Each end of a motor core needs a piece that keeps the coils off the steel: two per motor, 2,000 a year. Datum is the core's end face and axis.

The core has 36 teeth, 2.8 mm wide and 3.2 mm over their slot insulation, from 42.7 to 50 mm radius. A coil of 0.85 mm wire slides onto each from outside and must stop with its inner side at 43.75 mm. Its wire stands up to 2.8 mm out from the core. At one end the core stands on a shoulder of 42 mm radius, which the piece must pass round, and a flat circuit board, with a bore of 42.2 mm radius, must rest clear of that wire; at the other a turning cap passes 3.65 mm from the core.

The piece must find its angle from the slots, which are 4.36 mm wide inside their insulation at 43.3 mm radius; the insulated root is at 42.86 mm. The motor runs on 48 V, is tested at 500 V, and gets hot.

One moulding covers all 36 teeth, so nobody has to place 36 loose caps at each end. I use glass-filled PA6 of a flame-retardant grade, for stiffness in the heat. The mould parts on the flat side that meets the core.

Each tooth gets a crown 3.2 mm wide and 0.9 mm high, flush with the slot insulation, so a coil slides over both without a step. Its top corners are rounded to 0.85 mm, because the wire bends round them.

A ring from 42.2 to 43.75 mm radius joins the crowns and stops the coils. Its bore clears the core's shoulder by 0.2 mm all round. It is 3 mm high: above the wire's 2.8 mm, so that the board rests on it, and below the cap's 3.65 mm.

Six lugs, 4.25 mm wide and 2 mm long, enter the slots with about 0.05 mm of play a side and set the angle.

The part in build123d (millimetres):

```python
"""End insulator. On each end of the core: a rounded crown on every tooth, a ring that the coils stop on, and lugs that clock it in the slots."""

from build123d import *

TEETH = 36
TOOTH_PITCH = 360 / TEETH
TOOTH_W = 2.8
ROOT_R = 42.7
LINER_T = 0.2
CROWN_W, CROWN_H, CROWN_CORNER, CROWN_END = TOOTH_W + 2 * LINER_T, 0.9, 0.85, 49.7
FORMER_R, FORMER_H = (42.2, 43.75), 3
LUGS, LUG_W, LUG_T, LUG_H, LUG_R = 6, 4.25, 0.8, 2, 43.3

with BuildPart() as tooth:
    with BuildSketch(Plane.YZ.offset(ROOT_R)) as crown:
        Rectangle(CROWN_W, CROWN_H, align=(Align.CENTER, Align.MIN))
        fillet(crown.vertices().group_by(Axis.Y)[-1], CROWN_CORNER)
    extrude(amount=CROWN_END - ROOT_R)
with BuildPart() as former:
    with BuildSketch():
        Circle(FORMER_R[1])
        Circle(FORMER_R[0], mode=Mode.SUBTRACT)
    extrude(amount=FORMER_H)
    with PolarLocations(0, TEETH):
        add(tooth.part)
    with BuildSketch():
        with PolarLocations(LUG_R, LUGS, TOOTH_PITCH / 2):
            SlotOverall(LUG_W, LUG_T, rotation=90)
    extrude(amount=-LUG_H)

result = former.part
```
